A robot's camera column rises through a low turret on its plastic roof. A red band is wanted between that turret and the collar above it, and the joint must keep rain out. Datum: axle centre; x left, y aft, mm.

- Turret top: flat and egg-shaped; a 36 radius about y=−42 in front, a 92 radius about y=124 behind, joined by sides of 400 radius; its walls lean 7 degrees
- Column: 137 across, at y=88; it must not touch, as it moves under load
- Collar above: the turret's outline plus 2
- Four 4.2 mm screws run up through turret and band into the collar, at (±26,−15) and (±42,172)
- Foam gasket below: 3 thick, 6 to 14 inside the outline, to be squeezed to 2
- Rubber sheet on top, under the collar: 2 thick, out to 4 inside the outline, glued to the band; it hugs the column
- Sun and rain
- 100 a year

The outline is 300 mm long and follows no standard shape, and 100 a year would not carry a mould. I print it in PA12 powder and paint it red.

The band is 8 mm high and stands 3 mm outside the turret's top, which is 1 mm beyond the collar. Its underside is recessed by 2 mm inside the turret's outline. Four 11 mm feet remain round the screws. They stand on the turret and set the gasket at 2 mm, however hard the screws are driven.

The opening is 142 mm, which leaves 2.5 mm all round the column. The rubber sheet on top covers this gap against rain. The screws pass through 4.5 mm holes and grip only in the collar, so they clamp the whole stack.

At the front a tongue 2 mm thick hangs down, 0.9 mm off the turret's wall. Printing makes it in one piece with the band.

CAD program (build123d, mm):

```python
"""Red ring. X and Y run from the axle centre, but Z from the ground, 115 below it."""

import functools
import math
from build123d import *

CUT, KEEP = Mode.SUBTRACT, Mode.INTERSECT
TOP, SIDE = Plane.XY, Plane.YZ  # sketches in (x, y) grow along Z, those in (y, z) along X
FRONT = Plane.XZ  # sketches in (x, z) grow along Y
CLEAR = {2.5: 2.9, 3: 3.4, 4: 4.5, 5: 5.5, 6: 6.6, 8: 9}
FOAM_GAP = 2
TAPE_GAP = 5
TYRE_D = 230
AXLE_Z = TYRE_D / 2
DRAFT = 1
SKIRT_Z, ROOF_Z, SHELL_HALF = 135, 490, 187
NOSE_Y, KNEE_Z, KNEE_R, LEAN = -247, 227, 70, 32
BACK_Y, SHOULDER_Z, SHOULDER_R, TAIL_Y, TAIL_SLOPE = 240, 275, 25, 543, 12
HUMP_HALF, HUMP_Y, HUMP_RISE, SEAM_RISE, COVER_WALL = 131, 519, 90, 60, 3  # rises: above the tail's top
HUMP_R = 8
JOGGLE, JOGGLE_H = TAPE_GAP + COVER_WALL, 5  # the hump steps in at the seam, so that the tail cover stands flush
ARCH_X = 240
ARCH_R = 135
TURRET_NOSE, TURRET_TAIL, TURRET_SIDE_R, TURRET_Z, TURRET_DRAFT = (-42, 36), (124, 92), 400, 524, 7  # (y, radius) of its round ends
RING_H = 8
TONGUE_Z = 499
COLLAR_SCREWS = [(-26, -15), (26, -15), (-42, 172), (42, 172)]
COLLAR_BOSS_D = 11
BEACON_AT, BEACON_Z = (134, -62), 498
RISER_D = 137
PAN_Y = 88


def sin(degrees):
    return math.sin(math.radians(degrees))


def cos(degrees):
    return math.cos(math.radians(degrees))


def tan(degrees):
    return math.tan(math.radians(degrees))


def level(plane, height):
    """The plane, moved to that coordinate."""
    return plane.offset(-height if plane is FRONT else height)


def outline(points):
    """A polygon of (u, v) or (u, v, corner radius)."""
    with BuildSketch() as sketch:
        flat = [p[:2] for p in points]
        turn = sum(a[0] * b[1] - a[1] * b[0] for a, b in zip(flat, flat[1:] + flat[:1]))
        Polygon(*(flat if turn > 0 else flat[::-1]), align=None)
        for u, v, radius in (p for p in points if len(p) > 2 and p[2]):
            fillet(sketch.vertices().sort_by_distance((u, v, 0))[0], radius)
    return sketch.sketch


def symmetric(half):
    """An outline from its right half."""
    return outline([*half, *((-p[0], *p[1:]) for p in half[::-1] if p[0])])


def oblong(u, v, r=0):
    return outline([(u[0], v[0], r), (u[1], v[0], r), (u[1], v[1], r), (u[0], v[1], r)])


def discs(d, at=((0, 0),)):
    with BuildSketch() as sketch:
        with Locations(*at):
            Circle(d / 2)
    return sketch.sketch


def inset(shape, by):
    with BuildSketch() as sketch:
        add(shape)
        if by:
            offset(amount=-by, kind=Kind.INTERSECTION)
    return sketch.sketch


def span(size, middle=0):
    return (middle - size / 2, middle + size / 2)


def pad(sketch, between, plane=TOP, mode=Mode.ADD):
    """Extrudes a sketch between two coordinates."""
    start, end = (level(plane, height) for height in between)
    way = end.origin - start.origin
    return extrude(start * sketch, way.length, dir=way.normalized(), mode=mode)


def holes(d, between, at=((0, 0),), plane=TOP):
    return pad(discs(d, at), between, plane, CUT)


def turned(profile, mode=Mode.ADD):
    """Revolves (diameter, z) or (diameter, z, corner) about Z: a positive corner is a radius, a negative one a chamfer."""
    with BuildSketch() as half:
        add(outline([(p[0] / 2, p[1], max(p[2], 0) if len(p) > 2 else 0) for p in profile]))
        for d, z, corner in (p for p in profile if len(p) > 2 and p[2] < 0):
            chamfer(half.vertices().sort_by_distance((d / 2, z, 0))[0], -corner)
    return revolve(Plane.XZ * half.sketch, Axis.Z, mode=mode)


def valleys(solid):
    """The sharp inside edges."""
    normals = {}
    for face in solid.faces():
        for edge in face.edges():
            normals.setdefault(edge, []).append(face.normal_at(edge @ 0.5))
    return [edge for edge, (a, *b) in normals.items() if b and a.get_angle(b[0]) > 20 and solid.is_inside(edge @ 0.5 + (a - b[0]).normalized() * 0.3)]


def rim_of(part, axis, end):
    """The outer edges of the first (0) or last (-1) flat face along an axis."""
    return part.faces().filter_by(axis).sort_by(axis)[end].outer_wire().edges()


TAIL_TOP = Plane((0, BACK_Y, SHOULDER_Z), x_dir=(1, 0, 0), z_dir=(0, sin(TAIL_SLOPE), cos(TAIL_SLOPE)))


def flank_x(z):
    return SHELL_HALF - (z - SKIRT_Z) * tan(DRAFT)


def seam_plane(above=0):
    return TAIL_TOP.offset(SEAM_RISE * cos(TAIL_SLOPE) + above)


def tail_z(y):
    return SHOULDER_Z - (y - BACK_Y) * tan(TAIL_SLOPE)


def stern_y(z):
    return HUMP_Y + (tail_z(HUMP_Y) + HUMP_RISE - z) * tan(DRAFT)


def drafted_body(profile, half, edge_r, depth):
    """A side view between two drafted flanks with rounded edges, `depth` under its outer face."""
    with BuildPart() as part:
        pad(inset(outline(profile), depth), span(2 * half + 20), SIDE)
        pad(symmetric([(half - depth + (SKIRT_Z - z) * tan(DRAFT), z) for z in (0, 600)]), (-400, 700), FRONT, KEEP)
        floor = part.part.bounding_box().min.Z
        flanks = [part.faces().sort_by(Axis.X)[k] for k in (0, -1)]
        fillet([e for f in flanks for e in f.edges() if e.center().Z > floor + 1], edge_r - depth)
    return part.part


def hump_form(depth):
    low, top = 100, tail_z(HUMP_Y) + HUMP_RISE
    return drafted_body([(150, low), (150, tail_z(150) + HUMP_RISE, 16), (HUMP_Y, top, 16), (stern_y(low), low)], HUMP_HALF, HUMP_R, depth)


def plinth_form(depth):
    """The hump's foot, as wide as the tail cover; its shoulder slopes up under the cover's edge."""
    low, half, run = 100, HUMP_HALF + JOGGLE, JOGGLE + 1
    with BuildPart() as part:
        plan = oblong(span(2 * (half + (SKIRT_Z - low) * tan(DRAFT))), (150, stern_y(low) + JOGGLE), HUMP_R + JOGGLE + 3)
        extrude(TOP.offset(low) * inset(plan, depth), 280, taper=DRAFT)
        top = seam_plane(2 - depth * JOGGLE_H / run)
        split(bisect_by=top, keep=Keep.BOTTOM)
        lid = part.faces().sort_by(Axis(top.origin, top.z_dir))[-1]
        chamfer(lid.edges(), run, JOGGLE_H, reference=lid)
        fillet([e for e in part.edges() if all(-2 * JOGGLE_H < top.to_local_coords(e @ end).Z < -1 for end in (0, 1))], 6 - depth)
    return part.part


def egg(grow=0):
    """The turret's plan: a small arc in front, a large one behind, and long arcs between them."""
    (y0, r0), (y1, r1) = TURRET_NOSE, TURRET_TAIL
    along = ((TURRET_SIDE_R - r0) ** 2 - (TURRET_SIDE_R - r1) ** 2 + (y1 - y0) ** 2) / (2 * (y1 - y0))
    centre = Vector(-math.sqrt((TURRET_SIDE_R - r0) ** 2 - along ** 2), y0 + along)
    a, b = (centre + (Vector(0, y) - centre).normalized() * (TURRET_SIDE_R + grow) for y in (y0, y1))
    with BuildSketch() as sketch:
        with BuildLine():
            ThreePointArc((-a.X, a.Y), (0, y0 - r0 - grow), a)
            RadiusArc(a, b, -TURRET_SIDE_R - grow)
            ThreePointArc(b, (0, y1 + r1 + grow), (-b.X, b.Y))
            RadiusArc((-b.X, b.Y), (-a.X, a.Y), -TURRET_SIDE_R - grow)
        make_face()
    return sketch.sketch


def turret(grow, z0, z1):
    with BuildPart() as part:
        extrude(TOP.offset(z0) * egg(grow + (TURRET_Z - z0) * tan(TURRET_DRAFT)), z1 - z0, dir=(0, 0, 1), taper=TURRET_DRAFT)
    return part.part


def wheel_arch(depth, foot):
    """The left arch: a cone about the axle that flares into the flank."""
    with BuildPart() as cone:
        section = symmetric([(ARCH_R + 32, -16), (ARCH_R + 32, -1.4), (ARCH_R + 5, 1, 14), (ARCH_R, ARCH_X - SHELL_HALF, 8)])
        revolve(Plane.XZ * (inset(section, depth) & oblong((0, 200), span(200))), Axis.Z)
    with BuildPart() as part:
        add(Plane((flank_x(AXLE_Z), 0, AXLE_Z), x_dir=(sin(DRAFT), 0, -cos(DRAFT)), z_dir=(cos(DRAFT), 0, sin(DRAFT))) * cone.part)
        split(bisect_by=TOP.offset(foot))
    return part.part


@functools.cache
def shell_form(depth):
    """The shell as a solid, `depth` under its outer face; it runs on below the skirt."""
    foot, low = SKIRT_Z - 10, 100
    lean = lambda z0, z1: (z1 - z0) * tan(DRAFT)
    with BuildPart() as part:
        add(drafted_body([(NOSE_Y - lean(low, KNEE_Z), low), (NOSE_Y, KNEE_Z, KNEE_R), (NOSE_Y + (ROOF_Z - KNEE_Z) * tan(LEAN), ROOF_Z, 60),
                          (BACK_Y - lean(SHOULDER_Z, ROOF_Z), ROOF_Z, 32), (BACK_Y + lean(low, SHOULDER_Z), low)], SHELL_HALF, 20, depth))
        add(drafted_body([(150, low), (150, tail_z(150), 14), (TAIL_Y, tail_z(TAIL_Y), 14), (TAIL_Y + lean(low, tail_z(TAIL_Y)), low)], SHELL_HALF, 10, depth))
        fillet(valleys(part.part), SHOULDER_R + depth)
        add([hump_form(depth), plinth_form(depth)])
        split(bisect_by=TOP.offset(foot))
        fillet(valleys(part.part), 5 + depth)
        arch = wheel_arch(depth, foot)
        add([arch, arch.mirror(SIDE)])
        # turret, blended into the roof
        add(turret(-depth, ROOF_Z - 30, TURRET_Z - depth))
        top = rim_of(part, Axis.Z, -1)
        sides = [f for f in part.faces() if f.geom_type != GeomType.PLANE and any(e in top for e in f.edges())]
        fillet([e for f in sides for e in f.edges() if e.bounding_box().max.Z < ROOF_Z + 1], 18 + depth)
        fillet(rim_of(part, Axis.Z, -1), 6 - depth)
        # seat of the beacon
        with BuildPart(mode=Mode.PRIVATE) as seat:
            turned([(0, 440), (62 - 2 * depth, 440), (58 - 2 * depth, BEACON_Z - depth, 6 - depth), (0, BEACON_Z - depth)])
        add(Pos(*BEACON_AT) * seat.part)
        fillet(valleys(part.part), 3 + depth)
    return part.part


with BuildPart() as tongue:
    add(turret(2.9, TONGUE_Z - 5, TURRET_Z + 1))
    add(turret(0.9, TONGUE_Z - 6, TURRET_Z + 2), mode=CUT)
    add(Pos(0, -0.8, 0.5) * shell_form(0), mode=CUT)
    pad(symmetric([(0, TONGUE_Z - 13, 8), (17, TURRET_Z - 2, 14), (34, TURRET_Z + 0.5), (34, TURRET_Z + 3)]), (-100, TURRET_NOSE[0]), FRONT, KEEP)
with BuildPart() as part:
    pad(egg(3), (TURRET_Z, TURRET_Z + RING_H))
    pad(egg(0) - discs(COLLAR_BOSS_D, COLLAR_SCREWS), (TURRET_Z, TURRET_Z + FOAM_GAP), mode=CUT)  # four feet set the gasket's squeeze
    add(tongue.part)
    holes(RISER_D + 5, (TURRET_Z, TURRET_Z + RING_H), [(0, PAN_Y)])
    holes(CLEAR[4], (TURRET_Z, TURRET_Z + RING_H), COLLAR_SCREWS)

result = part.part
```
